This cover shields a drone's power board and flight controller from rain, sun and water spilt at the tank behind.

x runs aft from the aircraft's middle, y sideways, z up from the floor.
- The electronics lie between x = -480 and -312, within 98 mm of the centre line, and up to z = 609. Leads rise to 635.
- From x = -310 aft, a frame plate with screw heads reaches z = 645.
- A 5 mm foam wall stands on that plate, from x = -289 to -284. The hood's roof and sides press on its edge.
- The tank's front is at x = -262. Within 100 mm of the centre line it slopes back from about z = 740, and is at x = -241 at z = 777.
- Four M4 studs point up: at x = -438, y = ±110, z = 640, and at x = -301, y = ±108, z = 712. They are the upper ends of loose 70 mm hexagon posts, which are screwed into the hood first and then held by M4 screws from under the frame plates.
- A tray closes the nose from below. It is 328 mm wide and starts at x = -529. Its rim is at z = 541 in front, 546 at x = -470, 560 at x = -436 and 652 from x = -340 aft.
- The front rotors sweep overhead at z = 732, within 685 mm of x = -710, y = ±785.

150 a year.

The rotors set the roofline. Their discs cover the front corners, so the roof falls from 781 mm at the tank to about 610 mm at the nose. Where a blade tip just passes over the edge, near x = -401, the hood is 686 mm high and 46 mm remain.

It is moulded in ASA with a 2.2 mm wall, since ASA lasts in sunlight. Flat facets with creases stiffen a shell 400 mm wide without ribs. The inside corners are rounded, and the faces lean so that it leaves the mould.

The lower rim hangs outside the tray and overlaps it by about 12 mm in front and at x = -470, and by 12 to 18 mm from there to x = -340, so rain drips off outside. The rear edge stops about 5 mm short of the tank near y = ±180, and 27 mm short in the middle. Water spilt at the tank runs down through this gap, and the foam wall keeps it from the electronics.

Four hollow bosses reach down from the roof to the studs and take heat-set M4 inserts, so no screw goes through the roof. Six shallow flutes mark the top.

The part in build123d (millimetres):

```python
"""Hood."""

import math
from functools import cache
from build123d import *

SIDES = (-1, 1)  # port, starboard
PLATE_T = 1.9
ARM_Z = 605
BEAM_H = 70
FRAME_LOW, FRAME_TOP = ARM_Z - BEAM_H / 2, ARM_Z + BEAM_H / 2
PLATE_TOP = FRAME_TOP + PLATE_T
HOOD_WALL = 2.2
HOOD = [  # x, and half of the section from the rim to the crown
    (-545, [(189, 500), (185, 582), (176, 594), (96, 586), (72, 602), (0, 608)]),
    (-470, [(195, 500), (190, 618), (176, 642), (93, 632), (72, 652), (0, 659)]),
    (-370, [(201, 500), (194, 672), (173, 705), (88, 697), (70, 720), (0, 728)]),
    (-260, [(207, 500), (198, 724), (170, 764), (84, 756), (68, 774), (0, 781)])]
HOOD_NOSE = [(180, 537, 560, 3), (156, 513, 560, 3), (204, 513, 560, 3)]
HOOD_RIM = [(-600, 529), (-520, 529), (-470, 534), (-430, 550), (-368, 610), (-264, 698), (-271, 830)]
HOOD_SLOTS = [(-298, 42), (-305, 140), (-455, 160)]  # x, y of the shallow flutes
HOOD_POSTS = [(-438, 110, FRAME_LOW), (-301, 108, PLATE_TOP)]
HOOD_POST_L = 70


def sin(angle):
    return math.sin(math.radians(angle))


def cos(angle):
    return math.cos(math.radians(angle))


def polar(radius, angle):
    return radius * cos(angle), radius * sin(angle)


def mirrored_x(half):
    return [*half, *[(-a, b) for a, b in reversed(half) if a]]


def outline(points, radius=0):
    area = sum(a[0] * b[1] - a[1] * b[0] for a, b in zip(points, [*points[1:], points[0]]))
    with BuildSketch() as sketch:
        Polygon(*(points if area > 0 else points[::-1]), align=None)
        if radius:
            fillet(sketch.vertices(), radius)
    return sketch.sketch


def prism(plane, points, half=1000, radius=0):
    with BuildPart() as part:
        with BuildSketch(plane):
            add(outline(points, radius))
        extrude(amount=half, both=True)
    return part.part


def turned(profile):
    """A solid about z from its half section (radius, z)."""
    with BuildPart() as part:
        with BuildSketch(Plane.XZ):
            add(outline(profile))
        revolve(axis=Axis.Z)
    return part.part


def faceted(facets, inset=0, twin=True):
    """A convex body inside flat facets (heading, distance, at height, lean); twin repeats each on the other side."""
    with BuildPart() as part:
        Box(2400, 2400, 2400)
        for heading, reach, z, lean in facets:
            for turn in (heading, -heading) if twin and heading % 180 else (heading,):
                normal = Vector(*polar(cos(lean), turn), sin(lean))
                split(bisect_by=Plane(Vector(*polar(reach, turn), z) - normal * inset, z_dir=-normal))
    return part.part


def pairs(*points):
    return [(point[0], side * point[1]) for point in points for side in SIDES]


def hood_body(inset=0):
    with BuildPart() as part:
        for x, half in HOOD:
            with BuildSketch(Plane.YZ.offset(x)):
                add(outline(mirrored_x([(y - inset * shift, z - inset * drop) for (y, z), shift, drop
                                        in zip(half, (1, 1, 0.55, 0.5, 0.45, 0), (1, 0.35, 1.15, 1.15, 1.1, 1.15))])))
        loft()
        add(faceted(HOOD_NOSE, inset, twin=False), mode=Mode.INTERSECT)
    return part.part


def under_hood():
    return prism(Plane.XZ, [*HOOD_RIM, (-200, HOOD_RIM[-1][1]), (-200, 400), (HOOD_RIM[0][0], 400)])


HOOD_BOSSES = [(x, side * y, z + HOOD_POST_L) for x, y, z in HOOD_POSTS for side in SIDES]


@cache
def hood_room():
    with BuildPart() as part:
        add(hood_body(HOOD_WALL))
        corners = part.edges().filter_by(lambda edge: edge.center().Z > HOOD_RIM[0][1] and edge.center().X < HOOD_RIM[-1][0])
        fillet(corners.filter_by(lambda edge: not edge.is_interior), HOOD_WALL / 2)
        with Locations(*HOOD_BOSSES):
            add(turned([(2.5, 0), (4.8, 0), (5.3, 40), (2, 40), (2.45, 6)]), mode=Mode.SUBTRACT)
        fillet(part.edges(Select.NEW).sort_by(SortBy.LENGTH)[-len(HOOD_BOSSES):], HOOD_WALL / 2)
    return part.part


@cache
def hood_outside():
    skin = hood_body()
    with BuildPart() as flutes:
        with BuildSketch(Plane.XY.offset(FRAME_LOW)):
            with Locations(*pairs(*HOOD_SLOTS)):
                SlotOverall(34, 6)
        extrude(amount=250)
        add(Pos(0, 0, -0.9) * skin, mode=Mode.SUBTRACT)
    with BuildPart() as part:
        add(skin)
        fillet(part.edges().filter_by(lambda edge: edge.is_interior), HOOD_WALL / 2)
        add(under_hood(), mode=Mode.SUBTRACT)
        add(flutes.part, mode=Mode.SUBTRACT)
    return part.part


with BuildPart() as part:
    add(hood_outside())
    add(hood_room(), mode=Mode.SUBTRACT)

result = part.part
```
